Under the 3 mm floor of a switchgear bay, a central beam runs across the frame, and this part links the middle of that beam to the rail at the frame's end while holding up the floor between them. From the beam's side face, which is 76 mm deep, the edge of the rail's upper flange is 416.5 mm away; both tops are level with the floor's underside, and beam and rails end 76 mm below it, 17 mm above the feet of the frame's posts. A fitter may kneel on the floor with 1 kN; the frame is welded and stands above damp concrete, and 300 are needed a year.

A flat strip would bend under a knee, so this is a short channel, open downward: 50 mm wide, 40 mm deep, of 3 mm mild steel. It is laser cut, bent and painted after welding. The open side lets water drain and paint reach the inside.

With 1 kN in the middle, the moment is 1,000 x 416.5/4 = 104 N m. The section modulus at the lower edges is about 2,300 mm³, which gives 45 MPa. At 40 mm deep it keeps 36 mm clear of the rails' lower edge.

It is 416.5 mm long and square at both ends. At the beam, both legs meet a full face. At the rail only the 50 mm top meets an edge, so that weld is the weaker one, and the floor welded across it shares the load.

The model, in FreeCAD:

```python
"""Floor tie."""

import FreeCAD as App
import Part
from FreeCAD import Vector

SHEET = 3
BAY_X = 521
RAIL_W = 41
FLOOR_BEAM_W = 127


def bar(length, width, bottom, top, radius):
    """A bar along x, centred on y, with its two long top edges rounded."""
    box = Part.makeBox(length, width, top - bottom, Vector(0, -width / 2, bottom))
    edges = [e for e in box.Edges
             if abs(e.CenterOfMass.z - top) < 1e-6 and abs(e.CenterOfMass.y) > 1e-6]
    return box.makeFillet(radius, edges)


length = BAY_X - RAIL_W - FLOOR_BEAM_W / 2
outside = bar(length, 50, -40, 0, 2 * SHEET)
inside = bar(length, 50 - 2 * SHEET, -40, -SHEET, SHEET)

result = outside.cut(inside)
Part.show(result)
```
